Our test tube rack has shelves that slide on three upright posts and can be set at several heights. I need one part that does two jobs: three of them carry a shelf from below, and three more in the next grooves up hold it down when the rack is lifted by a shelf.

The posts are 10 mm across. Their grooves are 1.85 mm wide, 7.5 mm across at the root and 9.5 mm apart. Shelves are 6.35 mm thick, with 10.3 mm holes for the posts. From a post's axis, the nearest 16 mm tubes stand 10.5 mm to either side along the rack and 15.5 mm across it.

Users move the part by hand, sideways along the rack, with 15 N at most. A full rack weighs 9 N, so each of three takes 3 N, up or down. It gets wet with water, alcohols, acetonitrile and hexane at 5 to 40 °C. Each rack uses 12, which makes 6,000 a year.

Moving a shelf without tools calls for a C-shaped clip that snaps into a groove. At 6,000 a year it is injection moulded, in PP, which flexes well and bears the solvents, though hexane is to be tested.

The clip is 1.6 mm thick, 0.25 mm less than the groove. Its 13.5 mm disc reaches 1.6 mm past the edge of the shelf's hole, except at the mouth. The mouth is 6.5 mm, so the arms spread 1 mm to pass the 7.5 mm root, helped by 30° lead-ins. The bore is 7.2 mm, so they stay sprung on the root.

Between a shelf and the clip above it, 9.5 - 1.6 - 6.35 = 1.55 mm would be left. A keel 1.3 mm high under the clip cuts that to 0.25 mm. It starts 6 mm from the axis, because below the groove the post is full size, 5 mm in radius.

A tab, 5 mm wide, reaches 12 mm from the axis for the fingers. It points along the rack, which keeps it clear of the tubes.

The model, in OpenSCAD:

```openscad
// Clip.

$fn = 96;

EDGE = 0.5;
CLIP_D = 13.5;
CLIP_T = 1.6;
TAB_W = 5;
TAB_REACH = 12;
CLIP_BORE = 7.2;
CLIP_MOUTH = 6.5;
CLIP_LEAD = 30;
// under the tab; it holds down the shelf below
KEEL_AT = 8.5;
KEEL_L = 5;
KEEL_W = 1.2;
KEEL_H = 1.3;
eps = 0.01;

// Its arms snap past the root of a groove and stay sprung on it
throat_x = -sqrt(pow(CLIP_BORE, 2) - pow(CLIP_MOUTH, 2)) / 2 - EDGE;
flare = CLIP_MOUTH / 2 + CLIP_D / 2 * tan(CLIP_LEAD);

module slot(length, width) {
    hull()
        for (side = [-1, 1])
            translate([side * (length - width) / 2, 0])
                circle(d = width);
}

module clip_profile() {
    difference() {
        union() {
            circle(d = CLIP_D);
            translate([TAB_REACH / 2, 0])
                slot(TAB_REACH, TAB_W);
        }
        circle(d = CLIP_BORE);
        polygon([
            [0, CLIP_MOUTH / 2],
            [throat_x, CLIP_MOUTH / 2],
            [throat_x - CLIP_D / 2, flare],
            [throat_x - CLIP_D / 2, -flare],
            [throat_x, -CLIP_MOUTH / 2],
            [0, -CLIP_MOUTH / 2]
        ]);
    }
}

module clip() {
    linear_extrude(height = CLIP_T)
        clip_profile();
    translate([KEEL_AT, 0, -KEEL_H])
        linear_extrude(height = KEEL_H + eps)
            slot(KEEL_L, KEEL_W);
}

clip();
```
